Two rough openings in the steel door of a switchgear drawer need a neat surround on the outside. Measure from the crank's axis. The crank's nose, 14 mm across, enters there through an 18 mm hole. A latch opening, 16 mm square, runs from 45 to 61 to the right, at the same height. A thumb button, 9 mm across, stands in front of it at 50.7, 2.5 above the axis; it must pass through the surround as the door swings open. It reaches from 4 to 16 in front of the door, whose hinge is 258 to the left and 10 behind its front face. The door is 2 mm thick and has two 3 mm locating holes, 38 to the left and 66 to the right. A window starts 15 above the axis, and the door's edge is 36 below. The part carries no load beyond a knock from the crank. Plan for 2,400 a year, indoors.

One strip over both openings keeps them in line and needs only one set of locating holes. It is about 120 mm long, 20 high and 3 thick; a pad at each end is 24 high and 4.5 thick, still clear of the window.

A 15 mm hole leads the 14 mm nose in. The latch slot is 11.5 x 15 mm, centred 0.6 mm beyond the button, so the button clears it while the door swings. A shallow recess, 1 mm deep, runs along the front.

Two moulded pegs of 2.8 mm enter the door's holes and end flush with its back. They only locate; adhesive holds the part, so no screws show. The end pads are hollowed from behind to 2 mm walls, so the pads themselves don't sink. The pegs are thicker than the 2 mm floor that they stand on, so a faint mark can still show over each; a matt texture in the mould hides it.

ABS is tough enough for a knock and moulds with a good surface. At this volume a simple two-part tool pays: draft on the outer walls, no undercuts, and a gate in a lower edge.

CAD program (CadQuery, mm):

```python
"""Crank escutcheon.

The origin is the middle of the strip, on the door's front face, 14 to the right of the crank's axis.
The front looks toward -Y, and Z is up. ESCUTCHEON_X, RACK_X and LATCH_X are measured from the cabinet's left side.
"""

import cadquery as cq

T = 2
DRAFT, ROOT = 1, 0.8  # draft in degrees, and twice the radius of the inside corners
PEG = 3
PEG_PLAY = 0.2
WALL = 3  # thickness of the strip
ESCUTCHEON_X, ESCUTCHEON, ESCUTCHEON_PEGS = 284, (120, 22), 104
RACK_X = 270
LATCH_X = 320.7


def rects(w, h, points=((0, 0),), r=1):
    """Rectangles with rounded corners, centred on the points."""
    return cq.Sketch().push(list(points)).rect(w, h).reset().vertices().fillet(r).reset()


def pair(u, v, half):
    return [(u - half, v), (u + half, v)]


(long, high), end = ESCUTCHEON, 14
ends = pair(0, 0, (long - end) / 2)

# Plate and its raised ends
plate = cq.Workplane("XZ").placeSketch(rects(long - 8, high - 2, r=2)).extrude(WALL, taper=DRAFT)
plate = plate.union(cq.Workplane("XZ").placeSketch(rects(end, high + 2, ends, 3)).extrude(4.5, taper=DRAFT))

# Recess in the front
plate = plate.cut(
    cq.Workplane("ZX", origin=(0, -WALL, 0)).placeSketch(rects(high - 6, long - 30, r=2)).extrude(1, taper=10)
)

# Openings for the crank and the latch
plate = plate.cut(cq.Workplane("XZ").center(RACK_X - ESCUTCHEON_X, 0).circle(15 / 2).extrude(WALL))
plate = plate.cut(
    cq.Workplane("XZ").placeSketch(rects(11.5, 15, [(LATCH_X + 0.6 - ESCUTCHEON_X, 0)], 3)).extrude(WALL)
)

# Pockets in the ends, with a peg in each
plate = plate.cut(cq.Workplane("XZ").placeSketch(rects(end - 4, high - 2, ends, 1)).extrude(2.5, taper=DRAFT))
plate = plate.union(
    cq.Workplane("XZ", origin=(0, -2.5, 0))
    .pushPoints(pair(0, 0, ESCUTCHEON_PEGS / 2))
    .circle((PEG - PEG_PLAY) / 2)
    .extrude(-(2.5 + T))
)

# Inside corners: around the pocket floors and pegs, and around the recess
pockets = plate.faces("|Y").filter(lambda f: abs(f.Center().y + 2.5) < 0.01)
recess = plate.faces("|Y").filter(lambda f: abs(f.Center().y - (1 - WALL)) < 0.01)
corners = pockets.edges().vals() + [e for f in recess.vals() for e in f.outerWire().Edges()]
plate = plate.newObject(corners).fillet(ROOT / 2)

plate = plate.faces(">Y").edges().chamfer(0.4)

result = plate
```
